Behind the bowed mesh of a cabinet door, a cross member carries a display housing whose keys are pressed with up to 20 N. It is welded between two uprights 438 mm apart. Take the door's centre line and the display's mid-height as datum. The housing's two screws come through press-in standoffs, which need 5.4 mm holes 193.9 mm to each side and 4 mm up. Its cable passes a snap bush for a 12.8 mm hole, 89.9 mm to the left and 4 mm up, and must be tied near the left end. The mesh's back is 14 mm in front of the cabinet frame at the uprights and further away elsewhere; stay at least 2 mm clear of the frame. We need 800 a year.

Little depth is available: between mesh and frame there are 14 mm at the ends. I fold a channel from 1.5 mm DC01, 438 mm long, 40 mm high and 10 mm deep. Its web lies 1 mm behind the mesh's ends, and its flanges point back and stop 3 mm short of the frame.

The flanges do the work. A flat strip 40 × 1.5 mm has a second moment of area of 11 mm⁴; the channel has about 610 mm⁴, some fifty times as much, for two simple bends.

The web is laser-cut with the two standoff holes and the bush's hole. A pair of 5.5 mm holes, 11 mm apart and 185 mm left of the centre, takes a cable tie, so no clip is needed. Steel lets the brace be welded to the uprights and coated with the door.

The model, in CadQuery:

```python
"""Door brace."""

import math
import cadquery as cq

DOOR_Z = 78
DOOR_T = 1.5
DOOR_GAP = 3
MESH_X = 219
MESH_R = 1054
MESH_PITCH = 15
MESH_ROW = 13
MESH_FIRST = 29
BRACE_Y, BRACE_H = -13, 40
POD_Z = 1429
POD_STANDOFF = (5.4, 25, 3.6)  # diameter, length and bore
POD_BOSS_X, POD_CABLE_X = (MESH_R * math.sin(k * MESH_PITCH / MESH_R) for k in (13, -6))  # each passes through a hole of the mesh
POD_BOSS_Z = DOOR_Z + MESH_FIRST + 102 * MESH_ROW - POD_Z
POD_SCREWS = [(-POD_BOSS_X, POD_BOSS_Z), (POD_BOSS_X, POD_BOSS_Z)]
POD_BUSH = (12.7, 10.5, 26)  # lines the way of the display lead through brace and mesh: outside, bore, length

TIE_HOLE_D, TIE_HOLE_PITCH = 5.5, 11  # the cable tie goes through a pair of holes
BRACE_TIE = (-185, -4)

deep = -DOOR_GAP - BRACE_Y

inside = (
    cq.Workplane("XY", origin=(0, DOOR_T, 0))
    .box(2 * MESH_X, deep - DOOR_T, BRACE_H - 2 * DOOR_T, centered=(True, False, True))
    .edges("|X").edges("<Y").fillet(DOOR_T)
)
holes = (
    cq.Workplane("XZ")
    .pushPoints(POD_SCREWS).circle(POD_STANDOFF[0] / 2)
    .pushPoints([(POD_CABLE_X, POD_BOSS_Z)]).circle((POD_BUSH[0] + 0.1) / 2)
    .pushPoints([(BRACE_TIE[0], BRACE_TIE[1] + side * TIE_HOLE_PITCH / 2) for side in (-1, 1)]).circle(TIE_HOLE_D / 2)
    .extrude(-DOOR_T)
)
brace = (
    cq.Workplane("XY")
    .box(2 * MESH_X, deep, BRACE_H, centered=(True, False, True))
    .edges("|X").edges("<Y").fillet(2 * DOOR_T)
    .cut(inside)
    .cut(holes)
)

result = brace
```
